Profile guide rails, 28 mm wide and 3,520 mm long, have to lie straight within 0.03 mm on top of a welded steel beam whose own surface is not flat. Design the base between rail and beam. The rail's middle runs 42 mm from the beam's edge, which is rounded to 15 mm, and its M8 screws stand 80 mm apart, the first 40 mm from the rail's end; their threads may continue into the beam's 9.5 mm wall. Guide blocks run along the rail with their undersides 6 mm above its foot, and, with the load midway between two such beams, each may press down with 3.9 kN and sideways with 4.6 kN. Two bases go into each machine, 80 a year.

A rail copies whatever it is screwed to, so the bed must be machined after all welding is done. One S235 flat bar, 38.1 by 9.5 mm and as long as the rail, is welded to the beam and stress-relieved with it. Milling then sinks a bed to 6 mm thickness over the full length, which removes any bow from welding.

The bed is 28.05 mm wide, so the rail drops in with 0.05 mm of play. That is more than the 0.03 mm allowed, so the rail is pressed against the shoulder nearer the beam's edge while its screws are tightened. What is left of the bar stands as a shoulder 5 mm wide and 3.5 mm high on each side. The shoulders take the side load at about 16 MPa and spare the screws. They end 2.5 mm below the guide blocks.

Forty-four M8 threads are tapped through seat and wall together. The bar's edge lies 23 mm from the beam's edge, on the flat, with room for its weld.

The part in FreeCAD (millimetres):

```python
"""X long rail seat. The bar between rail and beam; its bed and shoulders run unbroken from end to end.

x runs along the rail from the middle of its length, y = 0 is the line of screws, with the beam's edge at y = -42, and z = 0 is the beam's top.
"""

import math
import FreeCAD as App
import Part
from FreeCAD import Vector

SEAT, SEAT_STOCK = 6, 9.525
RAIL_W = 28
RAIL_PITCH = 80
RAIL_PLAY = 0.05
RAIL_LENGTH = 3520
SEAT_BAR = (-19.05, 19.05)
SEAT_BED = (-RAIL_W / 2, RAIL_W / 2 + RAIL_PLAY)
SEAT_SETBACK = 0  # how far a seat stops short of each end of its rail; this one, X, is as long as the rail


def row(count, pitch):
    """Even holes along x, about the middle."""
    return [(pitch * (k - (count - 1) / 2), 0) for k in range(count)]


RAIL_HOLES = row(math.ceil(RAIL_LENGTH / RAIL_PITCH), RAIL_PITCH)


def holes(places, d, depth):
    return [Part.makeCylinder(d / 2, depth, Vector(x, y, SEAT - depth)) for x, y in places]


length = RAIL_LENGTH - 2 * SEAT_SETBACK

near, far = SEAT_BAR
seat = Part.makeBox(length, far - near, SEAT_STOCK, Vector(-length / 2, near, 0))
near, far = SEAT_BED
seat = seat.cut(Part.makeBox(length, far - near, SEAT_STOCK, Vector(-length / 2, near, SEAT)))
seat = seat.cut(holes(RAIL_HOLES, 8, SEAT))

result = seat
Part.show(result)
```
